- Seals a motor's power socket against its aluminium housing; IP67 with the cable's plug fitted.
- Seat in the housing: a flat pocket 16.6 x 5.6 mm with R1.1 corners, and a 14.6 x 3.6 mm opening in its middle.
- Socket: a pin block of 14.1 x 3.1 mm passes through the opening. The socket's flat underside stops 1.2 mm above the seat, drawn down by one screw.
- The seal is dropped over the block's place before the socket goes in, by hand, either way up.
- No movement in service; warm motor housing.
- One per motor, 200,000 a year.

The seal is a flat rectangular ring, moulded in NBR. It is 1.55 mm thick when free, and the fixed 1.2 mm gap squeezes it by 0.35 mm, or 23%.

The space between block and pocket wall is 1.25 mm wide. The ring takes 0.85 mm of it, with 0.2 mm free on each side. Rubber keeps its volume, so it needs that room to spread: a section of about 1.2 mm² goes into 1.5 mm². A ring that filled the pocket's width would hold the socket up.

Its corners have a 0.7 mm radius inside and out, which clears both the block and the pocket's R1.1 corners. All edges are rounded by 0.3 mm. Top and bottom are alike, so it can't be fitted upside down.

CAD program (FreeCAD, mm):

```python
"""Socket gasket."""

import FreeCAD as App
import Part
from FreeCAD import Vector

WINDOW_L = 17
WINDOW_W = 6
WINDOW_R = 0.7
LEDGE_W = 1
GASKET_T, GASKET_W, GASKET_PLAY = 1.55, 0.85, 0.2  # free; it is squeezed by a fifth
BLOCK_L, BLOCK_W = (size - 2 * LEDGE_W - 0.9 for size in (WINDOW_L, WINDOW_W))


def is_upright(edge):
    return abs(edge.Vertexes[0].Z - edge.Vertexes[-1].Z) > 0.01


def rounded_block(length, width):
    block = Part.makeBox(length, width, GASKET_T, Vector(-length / 2, -width / 2, 0))
    return block.makeFillet(WINDOW_R, [e for e in block.Edges if is_upright(e)])


outer, inner = (
    rounded_block(BLOCK_L + 2 * out, BLOCK_W + 2 * out)
    for out in (GASKET_PLAY + GASKET_W, GASKET_PLAY)
)
gasket = outer.cut(inner)
gasket = gasket.makeFillet(0.3, [e for e in gasket.Edges if not is_upright(e)])

result = gasket
Part.show(result)
```
